- Turns the corner between a robot's elbow joint and its forearm tube, and closes the elbow's outer end.
- Datum: the elbow axis (z), from the end face of the elbow's Ø120 barrel.
- Elbow side: mating plane at z 5.5 mm, flange Ø98, spigot Ø76 × 5 mm. Four 4 mm dowels stand 5.5 mm out at 42.5 mm radius. Its clamp band needs a flat-backed flange 3 mm thick on a Ø92 neck.
- Forearm side: the tube's axis crosses the elbow axis squarely at z 60 mm. Mating plane 70 mm from the elbow axis, flange Ø68, spigot Ø48 × 4.5 mm. Four 3 mm dowels stand 3.5 mm out at 28 mm radius. Its band needs a flange 2.7 mm thick on a Ø62 neck.
- Both dowel sets lie at 45°, 135°, 225° and 300°, anticlockwise seen from the neighbour; 0° points to the forearm at the elbow seam, and to the elbow at the forearm seam.
- Three cables bend through at 30 mm radius.
- 286 N m in a hard stop; IP65, by an O-ring round each spigot that seals in this part's bore; 500 a year.

Two round seats at right angles with a cable bend between them call for a hollow elbow. It is sand cast in A356 round one core, because the closed, curved room could not be milled out. Only the two sleeves and their dowel holes are machined.

The barrel is about Ø125 with a 3.2 mm wall and ends in a dome at 125 mm. Closing it in the casting saves a cap and a seal. The side branch flows into the barrel, which spreads the load and gives the cables room to bend.

Each sleeve has a bore for its neighbour's spigot, Ø76 and Ø48, and a flat-backed flange for the band. The forearm neck is the narrowest section, Ø62 outside and Ø48 inside. Its section modulus is about 15,000 mm³, so 286 N m gives about 19 MPa, and slightly more beside the dowel holes.

The weak place lies just behind that neck. A flat web carries the load from the neck at 31 mm radius out to the wall at 39.8 mm. The stop puts 286,000 / (π × 31²) = 95 N on each millimetre of the web's inner edge. Over 8.8 mm, with both edges held stiffly, that is 95 × 8.8 / 2 = 418 N mm per mm, and up to twice as much as the thin wall gives. In a web of 4 mm that would be 157 to 314 MPa. Sand-cast A356-T6 yields at about 165 MPa, so a hard stop could bend such a web for good. The web is therefore 7 mm thick, with the Ø48 bore run on through it, and the casting is heat treated to T6 before it is machined. This deep, the wall flares to 41.9 mm toward the elbow seam, so the span there is 10.9 mm and the moment 95 × 10.9 / 2 = 518 N mm per mm. The web then sees 63 to 127 MPa, depending on how far the wall gives. Dowel holes are Ø4.2 and Ø3.2, 0.2 mm over size, to slide on. An excess of 0.05 mm would be too little for four dowels: each piece holds the distance between two holes to ±0.05 mm, so the two pieces can differ by 0.1 mm and would jam. The link can turn by 0.1 mm either way at its dowels until the band is tight. Open edges are broken by 0.3 mm. The inner ends of both bores are broken by 0.5 mm, because the cables pass them.

CAD program (build123d, mm):

```python
"""Forearm root."""

import math
from bisect import bisect
from dataclasses import dataclass
from functools import cache
from build123d import *

class Sizes(dict):
    """A set of named sizes."""

    def __getattr__(self, name):
        return self[name]


FOREARM_WALL = 3.2
SEAM_GAP = 0.5
BAND_LIP = 1
SEAM_DOWELS = (45, 135, 225, 300)  # uneven, so that a link goes on one way only
LEAD_IN, EDGE = 0.5, 0.3
PIN_SLIP = 0.2  # a dowel's sliding hole is this much over its size; each piece holds the distance of two holes to +-0.05, so two pieces can differ by 0.1
DOWEL_IN = 4.5
LEAD_ANGLE = 120


def family(**sizes):
    """The large or the small joints, with the stations of their seams."""
    f = Sizes(**sizes)
    f.sleeve_z = 2 * f.split_z
    f.band_z = f.sleeve_z + SEAM_GAP
    f.ring_w = -f.sleeve_z - 2 * SEAM_GAP - 2 * BAND_LIP
    return f


LARGE = family(
    name="large", d=120, groove=117, split_z=-5.5, branch_z=67, branch_x=80, length=153, seam_z=109, seam_slope=0.5,
    skin=((60, 0), (61.8, 30), (62.5, 65), (61.8, 100), (60.2, 130), (58.5, 146)), blend=(5, 9),
    flange=98, flat_t=3, coned_t=2, neck=92, spigot=76, spigot_bore=68, ledge_z=-16, seam_pin=(4, 10), dowel_r=42.5, band_m=4, band_l=16, band_x=54,
    land=100, seal=110, mouth=108, seat_z=22, seat_to=30, pilot=93, mount_pcd=100, mount_screws=10, mount_m=4, mount_l=20, clamp_z=12,
    roller=(60, 90, 13), roller_grams=300, shoulder=66, clamp_t=5.5, plate_bore=68, hub_pcd=51, hub_angles=(-12, 12), hub_m=5, hub_l=16, hub_seat=-4.5, hub_dowel_r=26.8,
    boss=44, boss_t=9, boss_pcd=33, boss_m=8, boss_l=20, boss_pin=(4, 12), boss_pin_r=16, boss_pin_in=3,
    bearing="6805", bearing_grams=22, shaft=(25, 37, 7), shaft_seal=32, shaft_bore=19, tube=(18, 14), tube_bearing=("6703", 17, 23, 4),
    brake=66, brake_pcd=56, brake_nm=2, brake_grams=270, lead_d=4, lane_r=51, flats=(), wave=2.5, board="Drive board large", board_d=90, post=8, post_top=144.4)
SMALL = family(
    name="small", d=86, groove=83, split_z=-5, branch_z=61, branch_x=58, length=147, seam_z=100, seam_slope=0.75,
    skin=((43, 0), (43.8, 28), (44, 52), (43.6, 95), (42.9, 147)), blend=(9, 9),
    flange=68, flat_t=2.7, coned_t=1.8, neck=62, spigot=48, spigot_bore=40, ledge_z=-14, seam_pin=(3, 8), dowel_r=28, band_m=3, band_l=12, band_x=37.7,
    land=70, seal=80, mouth=78.5, seat_z=17, seat_to=24, pilot=66, mount_pcd=72, mount_screws=8, mount_m=3, mount_l=16, clamp_z=10.5,
    roller=(45, 61, 8), roller_grams=80, shoulder=50, clamp_t=4, plate_bore=42, hub_pcd=33, hub_angles=(0,), hub_m=5, hub_l=16, hub_seat=-3.5, hub_dowel_r=19,
    boss=30, boss_t=6, boss_pcd=22.5, boss_m=5, boss_l=16, boss_pin=(3, 10), boss_pin_r=11, boss_pin_in=2.5,
    bearing="6804", bearing_grams=18, shaft=(20, 32, 7), shaft_seal=26, shaft_bore=14, tube=(13, 9), tube_bearing=("6701", 12, 18, 4),
    brake=50, brake_pcd=43, brake_nm=0.6, brake_grams=140, lead_d=3, lane_r=37.5, flats=(0, LEAD_ANGLE), wave=1.8, board="Drive board", board_d=68, post=12, post_top=137.4)
ROOT = Sizes(branch_z=60, branch_x=75, length=125, skin=((60, -LARGE.sleeve_z), (62, 32), (62.5, 55), (61.5, 85), (58.5, 109)), dome=(46, 121), blend=(6, 5))
WEB_T = 7  # behind the forearm's neck, where a hard stop bends it; 4 would yield
ELBOW_ROOM_Z, FOREARM_ROOM_Z = LARGE.ledge_z - 0.5, SMALL.sleeve_z - WEB_T  # where each bore opens into the room, in the frame of its seam
DRILL_POINT = 140
FLIP = Rot(180, 0, 0)


@dataclass(frozen=True)
class Holes:
    """Equal holes. Each place is a mouth, with +Z out of the metal."""

    kind: str  # drill, tap, ream, or sink for a mouth alone
    places: tuple
    d: float
    depth: float
    through: bool = True
    counterbore: tuple = ()  # diameter, depth
    countersink: float = 0
    pitch: float = 0

    @property
    def drill_d(self):
        return {"tap": round(self.d - self.pitch, 2), "ream": round(self.d - 0.2, 1)}.get(self.kind, self.d)

    @property
    def drill_depth(self):
        """The full diameter of the drill reaches this deep."""
        return self.depth + {"tap": 2 * self.pitch, "ream": 0.6}.get(self.kind, 0) * (not self.through)

    def seats(self):
        """Where the heads of its screws bear."""
        return [place * Pos(0, 0, -self.counterbore[1] if self.counterbore else 0) for place in self.places]


def reamed(places, d, depth, through=False):
    return Holes("ream", tuple(places), d, depth, through)


def sliding(places, d, depth, through=False):
    """Reamed holes that slide over dowels which are pressed into the other piece."""
    return reamed(places, round(d + PIN_SLIP, 2), depth, through)


def spot(r, angle, z=0):
    return Vector(r * math.cos(math.radians(angle)), r * math.sin(math.radians(angle)), z)


def bolt_circle(count, pcd, z, start=0, way=1):
    """Places on a circle about Z, facing +Z or -Z."""
    return [Pos(spot(pcd / 2, start + 360 * k / count, z)) * (FLIP if way < 0 else Pos()) for k in range(count)]


def chamfered(points):
    """Radius and height of an outline whose points are diameter, height and perhaps a chamfer."""
    flat, out = [Vector(p[0] / 2, p[1]) for p in points], []
    for k, (point, here) in enumerate(zip(points, flat)):
        sides = (flat[k - 1], flat[(k + 1) % len(flat)])
        out += [here + (side - here).normalized() * point[2] for side in sides] if len(point) > 2 else [here]
    return [(p.X, p.Y) for p in out]


def half_section(points, frame=Pos()):
    """The sketch of a turned shape, to be revolved about the frame's Z."""
    return Face(Wire.make_polygon([(r, 0, z) for r, z in chamfered(points)])).moved(frame)


def hole_tool(h):
    """What one hole takes out of the metal, from a little above its mouth."""
    over = 2 if h.countersink or h.d >= 8 else 0.1
    if h.counterbore:
        side = [(h.counterbore[0], over), (h.counterbore[0], -h.counterbore[1]), (h.d, -h.counterbore[1])]
    elif h.countersink:
        side = [(h.countersink, over), (h.countersink, 0), (h.d, (h.d - h.countersink) / 2)]
    else:
        side = [(h.d, over)]
    point = h.drill_d / 2 / math.tan(math.radians(DRILL_POINT / 2))
    if h.through:
        side += [(h.d, -h.depth - 0.1), (0, -h.depth - 0.1)]
    elif h.kind == "sink":
        side += [(0, -h.countersink / 2)]
    elif h.kind == "drill":
        side += [(h.d, -h.depth), (0, -h.depth)]
    else:
        side += [(h.d, -h.depth), (h.drill_d, -h.depth), (h.drill_d, -h.drill_depth), (0, -h.drill_depth - point)]
    return Solid.revolve(half_section([(0, over), *side]), 360, Axis.Z)


def cut_holes(patterns):
    """Cuts each pattern of holes into the part that is being built."""
    for holes in patterns.values():
        with Locations(*holes.places):
            add(hole_tool(holes), mode=Mode.SUBTRACT)


def break_edge(d, frame):
    """Breaks the outer edge of a round end face. The frame lies on that face, with its Z into the metal."""
    along = Plane(frame)
    revolve(half_section([(d - 2 * EDGE, 0), (d + 1, 0), (d + 1, EDGE + 0.5)], frame), Axis(along.origin, along.z_dir), mode=Mode.SUBTRACT)


def branch(link):
    """The frame of the joint or tube that stands on a link's branch."""
    return Pos(link.branch_x, 0, link.branch_z) * Rot(0, 90, 0)


def sleeve_end(f):
    """The neck and the flat-backed flange in which a sleeve ends"""
    back = f.split_z - f.flat_t
    return [(f.neck, f.sleeve_z), (f.neck, back), (f.flange, back), (f.flange, f.split_z)]


def sleeve_outside(f):
    return [(0, f.sleeve_z), *sleeve_end(f), (0, f.split_z)]


def sleeve_shoulder(f, frame):
    return frame * Pos(0, 0, f.sleeve_z) * FLIP


def sleeve_bore(f, room_z, stock=0):
    """The bore that centres an output plate or a tube by its spigot. Its inner end is broken for the cables"""
    mouth = [(f.spigot - 2 * stock, 0)] if stock else [(f.spigot + 2 * LEAD_IN, 0), (f.spigot + 2 * LEAD_IN, f.split_z), (f.spigot, f.split_z - LEAD_IN)]
    bore = f.spigot - 2 * stock
    return [(0, 0), *mouth, (bore, room_z + LEAD_IN), (bore + 4 * LEAD_IN, room_z - LEAD_IN), (0, room_z - LEAD_IN)]


def seam_dowels(f, z, way, frame=Pos()):
    return [frame * place for angle in SEAM_DOWELS for place in bolt_circle(1, 2 * f.dowel_r, z, angle, way)]


def sleeve_holes(f, frame=Pos(), name="seam"):
    d, length = f.seam_pin
    return {f"{name} dowels": sliding(seam_dowels(f, f.split_z, 1, frame), d, length - DOWEL_IN + 0.5)}


def skin_curve(rows, wall=0):
    return Edge.make_spline([Vector(r - wall, 0, z) for r, z in rows])


@cache
def skin_table(rows):
    return skin_curve(rows).positions([k / 200 for k in range(201)])


def radius_at(rows, z):
    table = skin_table(rows)
    k = min(max(bisect([p.Z for p in table], z), 1), len(table) - 1)
    a, b = table[k - 1], table[k]
    return a.X + (b.X - a.X) * (z - a.Z) / (b.Z - a.Z)


def blend(link, branch_r, start, wall=0):
    """The flowing root of a branch: from a circle across it at x = start, out to a saddle just under the barrel's skin."""
    count, steps, (front, rear) = 40, 6, link.blend
    barrel_r, branch_r = radius_at(link.skin, link.branch_z) - wall, branch_r - wall
    spread = (branch_r + (front + rear) / 2) / barrel_r
    flank = min(math.asin(min(spread, 1)), math.radians(84))
    ribs = []
    for k in range(count):
        s, c = math.sin(2 * math.pi * k / count), math.cos(2 * math.pi * k / count)
        ring = Vector(start, branch_r * s, link.branch_z - branch_r * c)
        z = link.branch_z - (branch_r + (front + rear) / 2 - (rear - front) / 2 * c) * c * (1 + 0.08 * s * s)
        turn, r = spread * s + (flank - spread) * s ** 3, radius_at(link.skin, z) - wall
        corner = Vector(min((r + 0.5 - math.sin(turn) * ring.Y) / math.cos(turn), start - 2), ring.Y, ring.Z)
        ribs.append((ring, corner, spot(r - 0.25, math.degrees(turn), z)))
    loop = lambda points: Wire([Edge.make_spline(points, periodic=True, parameters=list(range(count + 1)))])
    loops = [loop([a * (1 - t) ** 2 + b * 2 * t * (1 - t) + c * t * t for a, b, c in ribs]) for t in (k / steps for k in range(steps + 1))]
    foot = loop([Vector(-4, 0.8 * p.Y, link.branch_z + 0.8 * (p.Z - link.branch_z)) for _, _, p in ribs])
    return Solid(Shell([*Shell.make_loft(loops).faces(), *Shell.make_loft([loops[-1], foot], True).faces(), Face(loops[0]), Face(foot)])).fix()


@cache
def root_body(wall=0):
    """The closed barrel of the forearm's root with its branch, or the room inside them."""
    side = skin_curve(ROOT.skin, wall)
    end = Edge.make_tangent_arc((0, 0, ROOT.length - wall), (1, 0, 0), (ROOT.dome[0] - wall / 4, 0, ROOT.dome[1] - wall))
    corner = Edge.make_spline([side @ 1, end @ 1], [side % 1, -(end % 1)])
    with BuildPart() as body:
        revolve(Face(Wire([side, corner, end, *Wire.make_polygon([end @ 0, (0, 0, (side @ 0).Z), side @ 0], close=False).edges()])), Axis.Z)
        add(blend(ROOT, SMALL.d / 2, ROOT.branch_x + (SMALL.ledge_z if wall else SMALL.sleeve_z), wall))
        if wall:
            split(bisect_by=Plane.XY.offset(-ELBOW_ROOM_Z), keep=Keep.TOP)
            split(bisect_by=Plane.YZ.offset(ROOT.branch_x + FOREARM_ROOM_Z), keep=Keep.BOTTOM)  # leaves the web
    return body.part


def root_holes():
    return {**sleeve_holes(LARGE, FLIP, "elbow"), **sleeve_holes(SMALL, branch(ROOT), "forearm")}


across = Plane(branch(ROOT))
with BuildPart() as root:
    add(root_body())
    revolve(half_section(sleeve_outside(LARGE), FLIP), Axis.Z)
    revolve(half_section(sleeve_outside(SMALL), branch(ROOT)), Axis(across.origin, across.z_dir))
    add(root_body(FOREARM_WALL), mode=Mode.SUBTRACT)
    revolve(half_section(sleeve_bore(LARGE, ELBOW_ROOM_Z), FLIP), Axis.Z, mode=Mode.SUBTRACT)
    revolve(half_section(sleeve_bore(SMALL, FOREARM_ROOM_Z), branch(ROOT)), Axis(across.origin, across.z_dir), mode=Mode.SUBTRACT)
    for f, frame in ((LARGE, FLIP), (SMALL, branch(ROOT))):
        break_edge(f.d, sleeve_shoulder(f, frame))
    cut_holes(root_holes())

result = root.part
```
